Two identical pieces together clothe the turning brush of a pool robot, and this is one of them, 120,000 a year. They go round a rigid core 34 mm across and 238 mm long, with twelve lengthwise grooves 4.6 mm wide and 2.2 mm deep; the core's axis runs 38 mm above the pool floor between bearing arms 248 mm apart, and turns at 100 rpm in both directions. The brush should wipe tile, liner and concrete without carrying the robot's weight, must not slip on the core if it jams at 2.2 N m, and has to be replaceable by hand after wear in chlorinated water.

Soft wiping and snapping on by hand both call for a rubbery plastic, so this is a TPE half shell, 2.5 mm thick and moulded in its curve.

Along each edge runs half a bead. The two mats' halves together fill one groove of the core and take the torque: in a jam 1.1 N m per mat is 69 N at 16 mm radius, about 0.15 MPa on a bead's flank. The bead on the other edge is cut through by eight sockets, which leave 179 of its 238 mm; it is loaded when the brush turns the other way, and then bears 0.19 MPa. Eight dovetails on one edge lock into eight sockets on the other mat, so identical pieces close both seams. The rows are set 20 degrees apart for this, which clears the sockets by 0.2 mm: at 21 degrees the root of the row next to the sockets would stand up to 0.8 mm in the way of the dovetails' heads, at the six middle sockets. Across each seam the rows are then 40 degrees apart. Lips at the ends lap over the core and stop the mat sliding along it.

Eight rows of blades reach a radius of 38 mm, so the tips just touch the floor. They thin from 2 to 1.2 mm and are slit 11 mm deep into twenty tabs, which bend singly over joints. Each row's middle leads its ends by 12 degrees, so the row does not strike the floor all at once.

The part in CadQuery (millimetres):

```python
"""Brush mat. The core's axis is z, here upright, and z = 0 is the middle of its length; heights are measured along it."""

import math
import cadquery as cq

WALL = 2.5
SIDES = (1, -1)  # the plus and minus side of an axis
BRUSH_R, BRUSH_LENGTH, FINS, FIN_STEP, TABS, SLIT = 38, 242, 8, 20, 20, 1.8  # each of two mats has 8 rows, 20 degrees apart to clear the seam's sockets, of 20 tabs; the slits are opened for the mould's steel
FIN_ROOT, FIN_TIP, SLIT_DEPTH = 2, 1.2, 11
FIN_WAVE = (0, 0, 1, 4, 8, 11, 12, 12, 12, 12, 12)  # degrees by which a row leads at each slit, from its end to the middle
SEAM_LOCKS, LOCK_PITCH, LOCK_LENGTH, LOCK_NECK, LOCK_HEAD = 8, 26, 3.2, 5, 8  # dovetails along one edge of a mat lock into the other mat
CORE_R = 17
SPLINE_GAP = 4.6
BEAD = 2
CORE_LENGTH, MAT_LIP = BRUSH_LENGTH - 4, 4
MAT_R = CORE_R + WALL


def fin_station(slit, side):
    """The turn of a row, and the height, at the upper (1) or lower (-1) edge of a slit."""
    return max(FIN_WAVE) / 2 - FIN_WAVE[min(slit, TABS - slit)], (slit - TABS / 2) * BRUSH_LENGTH / TABS + side * SLIT / 2


def fin_row():
    """One waved row of tabs on a common root, about angle 0."""
    tip = math.sqrt(BRUSH_R**2 - FIN_TIP**2 / 4)
    blade = [(MAT_R - 1, -FIN_ROOT / 2), (tip, -FIN_TIP / 2), (tip, FIN_TIP / 2), (MAT_R - 1, FIN_ROOT / 2)]
    stations = [fin_station(k + end, 1 - 2 * end) for k in range(TABS) for end in (0, 1)]
    sections = [
        cq.Wire.makePolygon([cq.Vector(x, y, z) for x, y in blade], close=True).rotate(cq.Vector(0, 0, 0), cq.Vector(0, 0, 1), turn)
        for turn, z in stations
    ]
    row = cq.Workplane(obj=cq.Solid.makeLoft(sections, True))
    for turn, z in stations[1:-1:2]:
        slit = (
            cq.Workplane("XY")
            .box(SLIT_DEPTH + 1, 6, SLIT, centered=(False, True, False))
            .translate((BRUSH_R - SLIT_DEPTH, 0, z))
            .rotate((0, 0, 0), (0, 0, 1), turn)
        )
        row = row.cut(slit)
    return row


def seam_locks(side, way, grow=0):
    """Dovetails that stand out (way -1) from a mat's edge, or go into it (1)."""
    slope = (LOCK_HEAD - LOCK_NECK) / 2 / LOCK_LENGTH
    near, far = -grow, LOCK_LENGTH + grow
    neck, head = (LOCK_NECK / 2 + slope * x + grow * math.hypot(1, slope) for x in (near, far))
    locks = cq.Workplane("XZ")
    for k in range(SEAM_LOCKS):
        z = LOCK_PITCH * (k - (SEAM_LOCKS - 1) / 2)
        locks = locks.polyline([(way * near, z + neck), (way * far, z + head), (way * far, z - head), (way * near, z - neck)]).close()
    return locks.extrude(-side * (MAT_R + 1))


def make_brush_mat():
    """Half of the brush's soft mat, round +x."""
    half, key = BRUSH_LENGTH / 2, SPLINE_GAP / 2 - 0.05
    lip = [(MAT_R, half), (CORE_R - MAT_LIP, half), (CORE_R - MAT_LIP, CORE_LENGTH / 2 + 0.1), (CORE_R, CORE_LENGTH / 2 + 0.05)]  # laps over the core's end
    mat = (
        cq.Workplane("XZ")
        .polyline(lip + [(r, -z) for r, z in lip[::-1]])
        .close()
        .revolve(360, (0, 0), (0, 1))
    )
    # they snap into the core's splines and take the torque
    beads = (
        cq.Workplane("XY")
        .pushPoints([(key / 2, side * (CORE_R + (1 - BEAD) / 2)) for side in SIDES])
        .rect(key, BEAD + 1)
        .extrude(half, both=True)
    )
    room = cq.Workplane("XY").box(BRUSH_R, 2 * BRUSH_R, BRUSH_LENGTH, centered=(False, True, True))
    mat = mat.union(beads).intersect(room.union(seam_locks(1, -1))).cut(seam_locks(-1, 1, 0.1))
    row = fin_row()
    for k in range(FINS):
        mat = mat.union(row.rotate((0, 0, 0), (0, 0, 1), FIN_STEP * (k - (FINS - 1) / 2)))
    return mat


result = make_brush_mat()
```
